Closes the rear of a drone's fibre canister and leads the fibre from coil to nozzle.

- Datum: the barrel's rear end, on its axis; z runs into the barrel.
- Barrel: 120 mm outside.
- A ring in the barrel's mouth stands out behind it: 120 mm across to z = −1, then bevelled at 45° to 116 mm at z = −3. This piece stops there.
- Below, the ring has a key 3.6 mm wide that reaches radius 61.
- Screws: two M3, left and right, at z = 5, going inward.
- Eyelet on the axis: shank 8 mm across and 6 mm long, mouth 24 mm across and 10 mm high, facing the coil. Its shoulder sits at z = −60.5.
- Nozzle: glued on behind z = −63, root 18 mm across.
- The fibre whips round inside and may touch only the eyelet.
- Outdoors, sun and knocks. 2,000 a year.

Fibre swings round inside as it leaves the coil, so the inside is a plain funnel, polished in the mould, with walls of about 2 mm. It narrows from 116 mm to the eyelet's seat, where the polished eyelet takes over.

Outside, a skirt reaches 14 mm over the barrel with 0.3 mm of radial play. An inner 45° shoulder lands on the ring's bevel, which centres the cone and stops it. A keyway below fits the ring's key, so both screw holes line up at once. The screws sit on small flat bosses. A raised rim, 127 mm across, stiffens the skirt's open edge.

At the tip a spigot, 12.8 mm across and 8 mm long, enters the nozzle and gives the glue a sleeve to hold.

ASA stands sunlight and moulds cleanly. The mould parts at the rim, with one core for the inside and two slides for the screws' seats and holes.

CAD program (FreeCAD, mm):

```python
"""Cone. A funnel with a raised rim on its skirt. Its inner shoulder stops on the coil ring's flange; its tip holds an eyelet and enters the nozzle."""

import math
import FreeCAD as App
import Part
from FreeCAD import Vector

CLEARANCE = {2: 2.2, 3: 3.4, 4: 4.5}
DRAFT = 1
FIT_DRAFT = 0.6
ROOT_R, LEAD_IN, GATE_ROOM = 1, 0.4, 0.7  # the last is left free over what remains of a gate
BARREL_D = 120
BARREL_WALL = 2
SKIRT_D, SKIRT_L, SHELL, SLIP = 125, 14, 2, 0.3
RIM_D, RIM_L, SHOULDER_R = 127, 4, 6
CONE_L, APEX_D, APEX_L = 63, 18, 3
SPIGOT_D, SPIGOT_L, APEX_FLOOR = 12.8, 8, 2.5  # the cone's tip, inside the nozzle
NOZZLE_NECK_D = 12
EYELET_D = 8
GLUE_FIT = 0.15  # on the diameter, between a moulding and what is glued into it
CAN_SCREW_AT, CAN_SCREW_TURNS, CAN_SCREW_SEAT, CAN_BOSS_D = 5, (0, 180), 63, 7
KEY_W = 3.6
KEY_R = 61
KEY_PLAY = 0.4
RING_FLANGE = 3
BARREL_BORE = BARREL_D - 2 * BARREL_WALL


def polar(r, angle):
    return r * math.cos(math.radians(angle)), r * math.sin(math.radians(angle))


def lean(depth, angle=DRAFT):
    """How far a drafted face falls away over its depth."""
    return depth * math.tan(math.radians(angle))


def outline(points, radii):
    """A closed wire through the points, each corner rounded to its radius."""
    bends = []
    for i, (corner, r) in enumerate(zip(points, radii)):
        if not r:
            bends.append([corner])
            continue
        a = (points[i - 1] - corner).normalize()
        b = (points[(i + 1) % len(points)] - corner).normalize()
        half = a.getAngle(b) / 2
        reach = r / math.tan(half)
        middle = corner + (a + b).normalize() * (r / math.sin(half) - r)
        bends.append([corner + a * reach, middle, corner + b * reach])
    edges = []
    for bend, following in zip(bends, bends[1:] + bends[:1]):
        if len(bend) == 3:
            edges.append(Part.Arc(*bend).toShape())
        edges.append(Part.LineSegment(bend[-1], following[0]).toShape())
    return Part.Wire(edges)


def drafted_block(width, y, length, z, height, draft, r=0):
    """A block from z over its height, centred on x and starting at y, that narrows with its draft."""
    wires = []
    for level, inset in ((z, 0), (z + height, lean(abs(height), draft))):
        x, low, high = width / 2 - inset, y + inset, y + length - inset
        points = [Vector(-x, low, level), Vector(x, low, level), Vector(x, high, level), Vector(-x, high, level)]
        wires.append(outline(points, [r - inset if r else 0] * 4))
    return Part.makeLoft(wires, True, True)


skirt, slip, bore, rim, apex = SKIRT_D / 2, BARREL_D / 2 + SLIP, BARREL_BORE / 2, RIM_D / 2, APEX_D / 2
land, step, floor, tip = RING_FLANGE - BARREL_WALL, SKIRT_L - RIM_L, APEX_FLOOR - CONE_L, -CONE_L - SPIGOT_L
mouth, seat, spigot = slip + lean(SKIRT_L, FIT_DRAFT), (EYELET_D + GLUE_FIT) / 2, SPIGOT_D / 2 - lean(SPIGOT_L, FIT_DRAFT)
shoulder, root = (skirt - lean(step + land + 1.5), -land - 1.5), (slip, SLIP - land)

section = [(skirt, step), (rim - lean(RIM_L), step), (rim, SKIRT_L), (mouth + 0.6, SKIRT_L), (mouth, SKIRT_L - 0.6), root, (bore, -RING_FLANGE), (bore - 0.2, -RING_FLANGE - 1.7),
           (NOZZLE_NECK_D / 2 + SLIP, floor + 0.5), (NOZZLE_NECK_D / 2 + SLIP / 2, floor), (seat + LEAD_IN, floor), (seat + lean(floor - tip, FIT_DRAFT), floor - LEAD_IN), (seat, tip),
           (spigot - LEAD_IN, tip), (spigot, tip + LEAD_IN), (SPIGOT_D / 2, -CONE_L), (apex, -CONE_L), (apex + lean(APEX_L), APEX_L - CONE_L), shoulder]
radii = [{shoulder: SHOULDER_R, root: ROOT_R}.get(point, 0) for point in section]
profile = Part.Face(outline([Vector(x, 0, z) for x, z in section], radii))
cone = profile.revolve(Vector(0, 0, 0), Vector(0, 0, 1), 360)

# the screws on both sides of the canister
bosses, holes = [], []
for turn in CAN_SCREW_TURNS:
    outward = Vector(*polar(1, turn), 0)
    place = outward * CAN_SCREW_SEAT + Vector(0, 0, CAN_SCREW_AT)
    bosses.append(Part.makeCylinder(CAN_BOSS_D / 2, SHELL, place - outward * SHELL, outward))
    holes.append(Part.makeCylinder(CLEARANCE[3] / 2, 4, place, -outward))
cone = cone.fuse(bosses).removeSplitter().cut(holes)

# a keyway under the skirt, in a pad as high as the rim
pad = drafted_block(KEY_W + 2 * SHELL + 1, SLIP - rim, rim - slip - 2 * SLIP, step, -step - RING_FLANGE, DRAFT, ROOT_R)
keyway = drafted_block(KEY_W + KEY_PLAY, -KEY_R - GATE_ROOM, KEY_R + GATE_ROOM - bore - SLIP, -land - SLIP, SKIRT_L + RING_FLANGE, -FIT_DRAFT)
cone = cone.fuse(pad).removeSplitter().cut(keyway)

result = cone.removeSplitter()
Part.show(result)
```
